Design the left half of a see-through swimming toy's hull, 500,000 a year. It joins the right half on the middle plane for good, watertight at 1 m depth. From the nose, X aft and Z up, it must hold:
- the cell well's deck, 1 mm thick, underside at Z −7.7: 17.5 wide about X 23.1, ending at X 33.2, with a 6.6 wide tongue round X 13; it is cemented in
- a board, 10.6 × 12.4 × 0.8, centred at X 23.9, Z 5.2, with a 7.4 wide ear at each end, 14.6 over both
- a rubber electrode, 2.6 across, through the flank at X 23.2, Z 5.2; its 2.8 wide fork grips the board's edge and must be held down at Z 6.6
- a magnet, 4 × 3, on a 0.46 plate, at X 41.3, Z 0, the plate's back 6 from the middle
- a retainer, 6.2 × 7.4 × 1, at X 50, and behind it a round rubber seal for a 6.2 bore, to X 53.

The tail lever pivots at X 52.3. Stop its arm, 3.4 wide and 3.4 high, at 15°, at X 47, against 9 N, and keep it from nodding. Each half carries half of the back and rear belly fins. A cover fills the belly below Z −9.2, from X 10.2 to 32.4, and hooks in behind with a tab 7 wide, 1.6 long and 1.3 thick.

Clear ABS shows the works and welds well, and at this volume it is injection moulded. I part it on the middle plane, so every seat opens along the pull, with 0.6° of draft on the ribs.

The wall is 1.3 mm because the seam needs it: a 0.35 tongue here enters a 0.55 groove in the other half, which leaves almost 0.4 on each side. A pointed ridge on the tongue melts in the weld. It runs from the deck's groove to the seal's seat without a break, and a ridge along each fin joins its halves. Four 1 mm pins line the shells up.

The deck's groove has 0.15 mm of extra depth all round for cement. The electrode's hole is 2.2, so the rubber is squeezed by 0.4. Corner blocks hold the board, and a round boss holds the magnet, cut at a slant to clear the tail lever at full swing. The stop is a rib 1 × 2 mm. The arm presses on it at under 5 MPa, but on a slanted face, which also bends the rib: that makes about 11 MPa at its root, where ABS bears some 40.

CAD program (CadQuery, mm):

```python
"""Left shell."""

import cadquery as cq
from math import atan2, cos, hypot, radians, sin, sqrt, tan

BODY = [(0, 0, 0, 0), (1.5, 2.3, 3.6, 2.3), (4, 4.3, 6.4, 4.1), (8, 7, 9.4, 6), (13, 10.2, 11.9, 7.6), (19, 13.3, 13.1, 8.6),
        (26, 14.6, 13.3, 8.9), (33, 14.2, 12.5, 8.6), (39, 12.5, 11.2, 7.9), (45, 9.4, 8.9, 6.5), (50, 6.4, 6.3, 4.6), (54, 5.3, 5.2, 3.6)]
body_length = BODY[-1][0]
reach = 11  # from the parting to beyond the skin
wall, rib_t = 1.3, 1
draft = 0.6  # degrees
play = 0.1  # a side, where pieces nest or are glued
DORSAL = [(19.4, 11.5), (18.9, 16), (19.8, 18.6), (22.2, 20.4), (25, 20.9), (29, 19.8), (33, 17.1), (36.5, 14.8), (40, 14), (44, 14.5),
          (48, 15.5), (51.3, 15.8), (54.6, 14.4), (56.3, 11.4), (55.5, 8), (53.3, 4.2)]
ANAL = [(43.6, -8), (45.1, -11), (49.5, -12.5), (53, -11.3), (54.4, -8), (53.2, -4.2)]
PELVIC = [(16.2, -10.4), (17.9, -14), (21.5, -15.8), (26, -16.3), (29.5, -15.3), (30.6, -10.4)]
PECTORAL = [(16.1, -11), (16.4, -6.5), (19, -2.2), (23, 0.4), (27, 1.5), (30.2, 0.2), (32, -3), (32.4, -6.5), (32.3, -11)]
dorsal_t = 1.8
anal_t = 1.6
pad_x, pad_y, pad_z, pad_crown, pad_edge = 24.3, 9.9, -6, 70, 0.8  # the pectoral fin's highest spot, the radii of its face and edge
lift = -min(z for _, z in PELVIC)  # the belly fins reach the floor
eye_x, eye_z, eye_d, eye_h, ball_d, ball_h = 6.7, 0.7, 4.8, 0.15, 3.4, 0.7
LIPS = [(2.8, -1.5, 3.1), (3, -2.9, 3)]  # x and z of the middle, radius
lip_t, mouth_angle = 1.4, 28
tongue_w, tongue_h, director_h, director_tip = 0.35, 0.4, 0.3, 0.05
fin_weld = 0.8  # from the edge of a fixed fin to the ridge that joins its halves
PINS = [(8, 1), (5.5, -1), (37.5, 1), (38.5, -1)]  # x, above or below the axis
pin_d, pin_h, post_d, post_inset = 1, 1.2, 3, 2.1
FRAMES, frame_y, frame_z = (15, 33.5), 3.6, 8.2
cell_h = 5.4
belly_z = -9.2  # the face between cover and body
well_x, well_bore, well_wall, corner_r = 23.1, 12.1, 1, 4
channel_r = 7.4
deck_t, deck_rim, trough, ledge_t = 1, 0.5, 0.15, 0.8  # the deck's rim stands in a groove all round, with a trough of cement behind it
leaf_room = 1.3
cell_drop = 0.1
lip_w = 0.9
gland_w = 1.3
gland_h = 1.5
deck_z = belly_z + gland_h
floor_z = deck_z + deck_t + play / 2 + ledge_t
cell_z = belly_z - cell_drop
stack_z = cell_z + 2 * cell_h
ceiling_z = stack_z + leaf_room
roof_z = ceiling_z + well_wall
cover_x0, cover_x1, cover_gap = 10.2, 32.4, 0.15
tab_w, tab_l, tab_t = 7, 1.6, 1.3
screw_x = 13
boss_d = 5.4
floor_x0, floor_x1 = screw_x - boss_d / 2 - play - deck_rim - trough - wall, cover_x1 + tab_l + cover_gap + wall
board_x = 23.9
board_l = 10.6
board_w = 12.4
board_t = 0.8
board_grip = 0.8
electrode_x = 23.2
electrode_z = 5.2
electrode_d = 2.6
socket_d = 4.2
socket_h = 0.2
board_z = electrode_z - board_t / 2
fork_l = 2.9
fork_w = 2.8
fork_y = 6.8
fork_h = 2 * (electrode_z - roof_z)  # it lies between the well's roof and a rib of the shell
electrode_grip = 0.4
pivot_x, swing = 52.3, 15
coil_t = 2
arm_w = 3.4
arm_h = 3.4
magnet_x = 41.3
magnet_d = 4
pocket_y = 6
coil_gap = 0.5
stop_x = 47
stop_h = 2
rail_gap = 0.15
shaft_d = 1.5
slot_gap = 0.2
retainer_x = 50
retainer_t = 1
retainer_w = 6.2
retainer_h = 7.4
retainer_r = 1.5
seal_x0 = retainer_x + retainer_t
seal_x1 = 53
seat_d = 6.2
band_x = 51.65


def faired(x):
    """Height, depth and half width of the body at x, on smooth curves through BODY that close round at the nose."""
    knots = [sqrt(row[0]) for row in BODY]
    u = sqrt(max(x, 0))
    k = min(sum(knot <= u for knot in knots), len(knots) - 1) - 1
    step = knots[k + 1] - knots[k]
    t = (u - knots[k]) / step

    def slope(i, column):
        a, b = max(i - 1, 0), min(i + 1, len(knots) - 1)
        return (BODY[b][column] - BODY[a][column]) / (knots[b] - knots[a])

    return [BODY[k][c] + (BODY[k + 1][c] - BODY[k][c]) * t * t * (3 - 2 * t) + step * t * (1 - t) * ((1 - t) * slope(k, c) - t * slope(k + 1, c)) for c in (1, 2, 3)]


def sizes(x, inset=0):
    """The same for the surface that lies inset under the skin."""
    around = [[size - inset * cos(a) for size in faired(x - inset * sin(a))] for a in map(radians, range(-60, 91))]
    return [min(column) for column in zip(*around)]


def stations(inset, end):
    """Places along the body, closer together at the nose."""
    start, steps = inset + 0.02, [hypot(k, 4) - 4 for k in range(31)]
    return [start + (end - start) * step / steps[-1] for step in steps]


def half_body(inset=0, end=body_length):
    """The left half of the body as a solid, or with an inset the room in it."""
    sections = []
    for x in stations(inset, end):
        top, bottom, w = sizes(x, inset)
        lean = 0.03 * w  # draft at the parting
        sections.append(
            cq.Workplane("YZ", origin=(x, 0, 0))
            .bezier([(0, top), (-0.8 * w, top - lean), (-1.15 * w, 0.7 * top), (-1.15 * w, -0.7 * bottom), (-w, lean - bottom), (0, -bottom)])
            .close()
            .val()
        )
    return cq.Workplane(obj=cq.Solid.makeLoft(sections))


def side_face(inset=0, end=body_length):
    """The same as a face on the parting."""
    return cq.Face.makeFromWires(half_body(inset, end).faces(">Y").val().outerWire())


def closed_spline(points, y=0):
    """An outline that lies y to the left of the parting."""
    return cq.Workplane("XZ", origin=(0, -y, 0)).spline(points).close()


def fin_plate(points, thickness):
    """The left half of a flat fin on the middle plane, with a rounded edge."""
    return closed_spline(points).extrude(thickness / 2).faces("<Y").edges("%BSPLINE").fillet(0.38 * thickness)


def fin_ridge(points, hand):
    """The pointed ridge that welds the halves of a fin together, along its edge and into the hull's weld at both ends. hand: 1 above the body, -1 below."""
    outline = cq.Edge.makeSpline([cq.Vector(x, 0, z) for x, z in points])
    inner = [outline.positionAt(k / 24) + cq.Vector(0, hand * fin_weld, 0).cross(outline.tangentAt(k / 24)) for k in range(23)]
    path = cq.Edge.makeSpline(inner + [cq.Vector(band_x, 0, hand * (seat_d / 2 + wall))])
    hull = cq.Solid.extrudeLinear(side_face(wall / 2, band_x).translate(cq.Vector(0, -1, 0)), cq.Vector(0, 2, 0))
    return (
        cq.Workplane(cq.Plane(path.positionAt(0), cq.Vector(0, 1, 0), path.tangentAt(0)))
        .polyline([(0, -tongue_w / 2), (director_h, -director_tip / 2), (director_h, director_tip / 2), (0, tongue_w / 2)])
        .close()
        .sweep(cq.Workplane(obj=path))
        .cut(hull)
    )


def drafted_block(x0, x1, z0, z1, y0=0, y1=reach, grows=True):
    """A block that stands along the shell's pull, from y0 to y1 left of the parting."""
    growth = (y1 - y0) * tan(radians(draft if grows else -draft))
    return (
        cq.Workplane("XZ", origin=((x0 + x1) / 2, -y0, (z0 + z1) / 2))
        .rect(x1 - x0, z1 - z0)
        .workplane(offset=y1 - y0)
        .rect(x1 - x0 + 2 * growth, z1 - z0 + 2 * growth)
        .loft()
    )


def drafted_post(x, z, radius):
    """A round post that stands along the shell's pull."""
    return cq.Workplane(obj=cq.Solid.makeCone(radius, radius + reach * tan(radians(draft)), reach, cq.Vector(x, 0, z), cq.Vector(0, -1, 0)))


def rib(x, z0, z1, y0=0):
    return drafted_block(x - rib_t / 2, x + rib_t / 2, z0, z1, y0)


def pectoral(inset=0):
    """The raised pectoral fin, or with an inset the room in it, which takes the cell well."""
    shrink = 1 - inset / (pad_x - PECTORAL[0][0])
    outlines = [
        closed_spline([(pad_x + (x - pad_x) * size, pad_z + (z - pad_z) * size) for x, z in PECTORAL], y).val()
        for y, size in ((0, 1.06 * shrink), (reach, 0.99 * shrink))
    ]
    crown = cq.Workplane("XY", origin=(pad_x, pad_crown - pad_y, pad_z)).sphere(pad_crown - inset)
    return (
        cq.Workplane(obj=cq.Solid.makeLoft(outlines))
        .intersect(crown)
        .faces("%SPHERE")
        .edges(">Z")
        .fillet(pad_edge - inset / 3)
    )


def on_skin(x, z):
    """The plane that touches the left flank there."""
    body = half_body()
    ray = cq.Edge.makeLine(cq.Vector(x, -reach, z), cq.Vector(x, reach, z))
    spot = min((v.Center() for v in ray.intersect(body.val()).Vertices()), key=lambda p: p.y)
    return cq.Plane(spot, normal=body.faces("<Y").val().normalAt(spot))


def eye():
    """A flat rim round a domed ball, square to the skin."""
    rise = ball_h - eye_h
    dome_r = ((ball_d / 2) ** 2 + rise**2) / (2 * rise)
    a = atan2(rise, ball_d / 2)  # halfway down the dome
    lens = (
        cq.Workplane("XZ")
        .moveTo(0, -1)
        .lineTo(eye_d / 2 + 1, -1)
        .lineTo(eye_d / 2 - eye_h, eye_h)
        .lineTo(ball_d / 2, eye_h)
        .threePointArc((dome_r * sin(a), ball_h - dome_r * (1 - cos(a))), (0, ball_h))
        .close()
        .revolve(360, (0, 0, 0), (0, 1, 0))
    )
    return cq.Workplane(obj=lens.val().moved(cq.Location(on_skin(eye_x, eye_z))))


def lips():
    """Two rounded discs that stand out of the nose, with the mouth between them."""
    a = radians(mouth_angle)
    upper, lower = [
        cq.Workplane(cq.Plane((x, 0, z), (cos(a), 0, -sin(a)), (0, -1, 0)))
        .moveTo(0, -lip_t / 2)
        .lineTo(radius - lip_t / 2, -lip_t / 2)
        .threePointArc((radius, 0), (radius - lip_t / 2, lip_t / 2))
        .lineTo(0, lip_t / 2)
        .close()
        .revolve(180, (0, 0, 0), (0, -1, 0))
        for x, z, radius in LIPS
    ]
    return upper.union(lower)


def well_plan(grow, z, height):
    """A D about the well's axis, grown all round, that stands on z."""
    front, back = well_bore / 2 + grow, channel_r + grow
    return (
        cq.Workplane("XY", origin=(well_x, 0, z))
        .moveTo(0, -front)
        .lineTo(back, -front)
        .lineTo(back, front)
        .lineTo(0, front)
        .threePointArc((-front, 0), (0, -front))
        .close()
        .extrude(height)
        .edges("|Z and >X")
        .fillet(corner_r + grow)
    )


def keyhole(z, height, grow=0):
    """The well's opening: the D with a tongue round the cover's screw, grown all round."""
    width = boss_d + 2 * (play + grow)
    tongue = cq.Workplane("XY", origin=((screw_x + well_x) / 2, 0, z)).slot2D(well_x - screw_x + width, width).extrude(height)
    return (
        well_plan(lip_w + gland_w + grow, z, height)
        .union(tongue)
        .edges("|Z")
        .filter(lambda e: screw_x + 0.5 < e.Center().x < well_x - 1)
        .fillet(1.5 - grow)
    )


def swept_side(offset):
    """All that lies more than offset to the left of the tail lever's middle at the end of its swing."""
    return (
        cq.Workplane(cq.Plane((pivot_x, 0, 0), normal=(sin(radians(swing)), -cos(radians(swing)), 0)))
        .workplane(offset=offset)
        .rect(2 * body_length, 2 * body_length)
        .extrude(body_length)
    )


def shaft_slot(start, end):
    """The room that the swinging shaft needs between two places in X."""
    sections = [
        cq.Workplane("YZ", origin=(x, 0, 0))
        .slot2D(2 * abs(x - pivot_x) * tan(radians(swing)) + shaft_d / cos(radians(swing)) + 2 * slot_gap, shaft_d + 2 * slot_gap)
        .val()
        for x in (start, end)
    ]
    return cq.Workplane(obj=cq.Solid.makeLoft(sections))


def pin_places():
    return [(x, side * sizes(x, post_inset)[side < 0]) for x, side in PINS]


def shell_outside():
    """The left shell before it is hollowed, with its half of the fixed fins."""
    socket = on_skin(electrode_x, electrode_z)
    ring = cq.Solid.makeCone(socket_d / 2 + 1, socket_d / 2 - socket_h, 1 + socket_h, socket.origin - socket.zDir, socket.zDir)
    return (
        half_body()
        .faces(">X")
        .edges("<Y")
        .fillet(0.4)
        .union(pectoral())
        .union(eye())
        .union(lips())
        .union(cq.Workplane(obj=ring))  # a low ring round the electrode
        .union(fin_plate(DORSAL, dorsal_t))
        .union(fin_plate(ANAL, anal_t))
        .cut(drafted_block(cover_x0 - cover_gap, cover_x1 + cover_gap, -lift, belly_z))
    )


def shell_hollow():
    """All that the core forms in the left shell: the room less its ribs and bosses, and the seats and openings."""
    magnet_boss = drafted_post(magnet_x, 0, magnet_d / 2 + rib_t).intersect(swept_side(coil_t / 2 + coil_gap))
    stop = rib(stop_x, -stop_h / 2, stop_h / 2).intersect(swept_side(arm_w / 2))
    clamp = (
        drafted_block(electrode_x - fork_w / 2, electrode_x + fork_w / 2, electrode_z + fork_h / 2, electrode_z + fork_h / 2 + rib_t, fork_y - fork_l - 0.3)
        .faces(">Y")
        .edges("<Z")
        .chamfer(0.4)
    )
    hollow = half_body(wall, retainer_x).union(pectoral(wall))

    # floor, rear block and frames
    hollow = hollow.cut(drafted_block(floor_x0, floor_x1, -lift, floor_z))
    hollow = hollow.cut(drafted_block(retainer_x - rib_t, body_length, -lift, lift))
    for x in FRAMES:
        hollow = hollow.cut(rib(x, -lift, lift, frame_y))
    hollow = hollow.cut(rib(FRAMES[1], frame_z, lift))

    # corner blocks for the board, posts for the pins, magnet boss, stop, and the rib that presses the electrode's fork on its lands
    for x in (board_x - board_l / 2, board_x + board_l / 2):
        hollow = hollow.cut(drafted_block(x - rib_t, x + rib_t, roof_z + 2 * play, board_z + board_t + rib_t, board_w / 2 - board_grip))
    for x, z in pin_places():
        hollow = hollow.cut(drafted_post(x, z, post_d / 2))
    hollow = hollow.cut(magnet_boss).cut(stop).cut(clamp)

    # rails over and under the lever's arm, which keep it from nodding and rolling
    rail_z = arm_h / 2 + rail_gap
    for z in (rail_z, -rail_z - rib_t):
        hollow = hollow.cut(drafted_block(retainer_x - 2 * rib_t, retainer_x, z, z + rib_t))

    # opening for the well, and the groove for its deck
    hollow = hollow.union(keyhole(belly_z - 1, floor_z - belly_z + 2))
    hollow = hollow.union(keyhole(deck_z - play / 2, deck_t + play, deck_rim + trough))

    # seats for cover tab, board, magnet and electrode
    ledge_z = belly_z - tab_t - tab_w / 2 * tan(radians(draft))  # the tab's corners bear on it without play
    hollow = hollow.union(drafted_block(cover_x1 - 0.5, cover_x1 + tab_l + cover_gap, ledge_z, belly_z + 0.4, 0, tab_w / 2 + cover_gap, grows=False))
    hollow = hollow.union(cq.Workplane("XY", origin=(board_x, 0, electrode_z)).box(board_l + 2 * play, board_w + 2 * play, board_t + 2 * play))
    hollow = hollow.union(cq.Workplane("XZ", origin=(magnet_x, 0, 0)).circle(magnet_d / 2 + play).extrude(pocket_y))
    hollow = hollow.union(cq.Workplane("XZ", origin=(electrode_x, 0, electrode_z)).circle((electrode_d - electrode_grip) / 2).extrude(reach))

    # window for the lever's arm, groove for the retainer, seat for the seal, slot for the shaft
    window = (
        cq.Workplane("YZ", origin=(retainer_x - wall, 0, 0))
        .rect(arm_w + 2.4, 2 * rail_z + play)
        .extrude(wall)
        .edges("|X")
        .fillet(0.3)
    )
    groove = (
        cq.Workplane("YZ", origin=(retainer_x - play / 2, 0, 0))
        .rect(retainer_w + 2 * play, retainer_h + 2 * play)
        .extrude(retainer_t + play)
        .edges("|X")
        .fillet(retainer_r)
    )
    seat = (
        cq.Workplane("YZ", origin=(seal_x0, 0, 0))
        .circle(seat_d / 2)
        .extrude(seal_x1 - seal_x0)
        .faces(">X")
        .edges()
        .chamfer(0.25)
    )
    hollow = hollow.union(window).union(groove).union(seat).union(shaft_slot(pivot_x, body_length + 1))

    left = cq.Workplane("XZ").rect(4 * body_length, 4 * body_length).extrude(2 * reach)
    return hollow.intersect(left)


def rectangle(x0, x1, z0, z1):
    """A rectangular face on the parting."""
    corners = [cq.Vector(x0, 0, z0), cq.Vector(x1, 0, z0), cq.Vector(x1, 0, z1), cq.Vector(x0, 0, z1)]
    return cq.Face.makeFromWires(cq.Wire.makePolygon(corners, close=True))


def seam(width):
    """The weld line, as faces on the parting, the smallest first. It runs unbroken from the cement round the well's deck to the tail seal's band, over the back and under the belly."""
    bounds = []
    for inward in (-width / 2, width / 2):
        top = deck_z + deck_t / 2 + inward
        deck = rectangle(floor_x0 + wall / 2 - inward, floor_x1 - wall / 2 + inward, top - lift, top)
        bounds.append(side_face(wall / 2 + inward, band_x - inward).cut(deck))
    outer, inner = bounds
    grow = deck_rim + trough / 2
    opening = rectangle(screw_x - boss_d / 2 - play - grow, well_x + channel_r + lip_w + gland_w + grow, -lift, 0)
    seal = rectangle(band_x - 1, band_x + 1, -seat_d / 2, seat_d / 2)
    band = outer.cut(inner).cut(opening).cut(seal)
    return sorted(band.Faces(), key=lambda face: face.Area())


def left_outside():
    """The left shell before it is hollowed. It carries the pins, the tongue, and the pointed ridges that melt in the weld."""
    outside = shell_outside()
    feet, tips = seam(tongue_w), seam(director_tip)
    for foot in feet:
        outside = outside.union(cq.Workplane(obj=cq.Solid.extrudeLinear(foot, cq.Vector(0, tongue_h, 0))))
    for foot, tip in zip(feet, tips):
        low = foot.translate(cq.Vector(0, tongue_h, 0)).outerWire()
        high = tip.translate(cq.Vector(0, tongue_h + director_h, 0)).outerWire()
        outside = outside.union(cq.Workplane(obj=cq.Solid.makeLoft([low, high], True)))
    outside = outside.union(fin_ridge(DORSAL, 1)).union(fin_ridge(ANAL, -1))
    for x, z in pin_places():
        pin = cq.Solid.makeCone(pin_d / 2, pin_d / 2 - 0.1, pin_h, cq.Vector(x, 0, z), cq.Vector(0, 1, 0))
        outside = outside.union(cq.Workplane(obj=pin))
    return outside


result = left_outside().cut(shell_hollow())
```
